When a vacuum gate valve locks, balls push its gate one way and this plate the other, so that it braces the gate against the opposite flange. Heights count from that flange's flat ring, x from the bore centre in the opening direction.

- Ring: 101 to 120 mm across; the bore inside it is open. The housing wall beside it lies at the same height.
- Six 7 mm balls, lowest points at height 4, every 60° from 30° on a 35 mm radius. Their centre moves from x = 5 to x = -5, which must move the plate 1.5 mm onto the ring.
- Ball carrier: underside at height 6; keep clear.
- Spring anchor: 44 mm disc through the plate's centre.
- End stop: x = -56.
- Load: 1,400 N of gas force through the balls.
- When shut, the housing behind the plate must stay open to the bore.
- 1,000 a year, for dry vacuum and 200 °C.

The plate has to fill 4.3 mm between the ring and its own inner face, with six sloping pockets. Milling that from thick stock would take long. At 1,000 a year a coining die is worth having: a laser-cut 316L blank, 3 mm thick throughout, gets its dish and its pockets in the press.

The dish lifts the middle 1.3 mm, and a flat rim from 105 to 111.8 mm bears on the ring. The pockets fall from 0.3 to 1.8 mm over 10 mm of ball travel, which gives the 1.5 mm of movement. At rest the inner face is 0.2 mm from the ball carrier.

Because the thickness stays even, each pocket bulges on the other side, 0.5 mm past the rim. Locked, the bulges stand in the open bore; while sliding, they clear the wall by 1 mm.

Each ball brings about 1,400 / 6 = 233 N. A 44.2 mm hole takes the anchor. Three 14 mm holes keep the housing open to the bore when the rim lies on the flange.

The model, in FreeCAD:

```python
"""Counter plate."""

import FreeCAD as App
import Part
from FreeCAD import Vector
from math import atan2, cos, degrees, radians, sin, tan

SEAT_Y = 11
WELD_GAP = 0.2
BALL_RING = 35
POCKET_X = 5
RAMP_RUN = 10
ANCHOR_D = 44
PUMP_HOLE_D, PUMP_HOLE_R = 14, 42
BALL = 7
POCKET_R = 4
LIFT = 1.5
POCKET_DEPTH = 1.8
RAMP = degrees(atan2(LIFT, RAMP_RUN))
POCKET_CENTRE = BALL / 2 - POCKET_DEPTH + (POCKET_R - BALL / 2) / cos(radians(RAMP))  # of the deep end, above the plate
POCKETS = [(POCKET_X + BALL_RING * cos(radians(a)), BALL_RING * sin(radians(a))) for a in range(30, 360, 60)]
PACK_Y = BALL + LIFT - POCKET_DEPTH  # inner face of each plate when locked, from midway between gate and counter plate, as is SEAT_Y
COUNTER_D = 111.8
COUNTER_T = 3
DISH_R = 49.5
DISH_RIM = 52.5


def teardrops(face, radius):
    """Six round-ended ramps, for a plate whose inner face lies at this height."""
    end = -RAMP_RUN - 2
    k = radius * cos(radians(45))
    profile = Part.Wire([
        Part.LineSegment(Vector(end - radius, 0, 0), Vector(radius, 0, 0)).toShape(),
        Part.Arc(Vector(radius, 0, 0), Vector(k, 0, k), Vector(0, 0, radius)).toShape(),
        Part.LineSegment(Vector(0, 0, radius), Vector(end, 0, radius)).toShape(),
        Part.Arc(Vector(end, 0, radius), Vector(end - k, 0, k), Vector(end - radius, 0, 0)).toShape(),
    ])
    ramp = Part.Face(profile).revolve(Vector(0, 0, 0), Vector(1, 0, 0), 360)
    tilt = App.Rotation(Vector(0, 1, 0), RAMP)
    return [ramp.transformed(App.Placement(Vector(x, y, face + POCKET_CENTRE), tilt).toMatrix()) for x, y in POCKETS]


def dished_plate(diameter):
    """The counter plate as coined; its rim bears on z = 0."""
    dish = SEAT_Y - PACK_Y - COUNTER_T
    shift = COUNTER_T * tan(atan2(dish, DISH_RIM - DISH_R) / 2)
    points = [(0, dish), (DISH_R, dish), (DISH_RIM, 0), (diameter / 2, 0), (diameter / 2, COUNTER_T),
              (DISH_RIM + shift, COUNTER_T), (DISH_R + shift, dish + COUNTER_T), (0, dish + COUNTER_T), (0, dish)]
    profile = Part.Face(Part.makePolygon([Vector(x, 0, z) for x, z in points]))
    plate = profile.revolve(Vector(0, 0, 0), Vector(0, 0, 1), 360)
    below = Part.makeBox(diameter, diameter, 20, Vector(-diameter / 2, -diameter / 2, dish + 1 - 20))
    bulges = [t.common(below) for t in teardrops(dish + COUNTER_T, POCKET_R + COUNTER_T)]
    plate = plate.multiFuse(bulges).removeSplitter()
    return plate.cut(teardrops(dish + COUNTER_T, POCKET_R))


holes = [Part.makeCylinder((ANCHOR_D + WELD_GAP) / 2, 20, Vector(0, 0, -10))]
for a in (0, 120, 240):
    centre = Vector(PUMP_HOLE_R * cos(radians(a)), PUMP_HOLE_R * sin(radians(a)), -10)
    holes.append(Part.makeCylinder(PUMP_HOLE_D / 2, 20, centre))

result = dished_plate(COUNTER_D).cut(holes).removeSplitter()
Part.show(result)
```
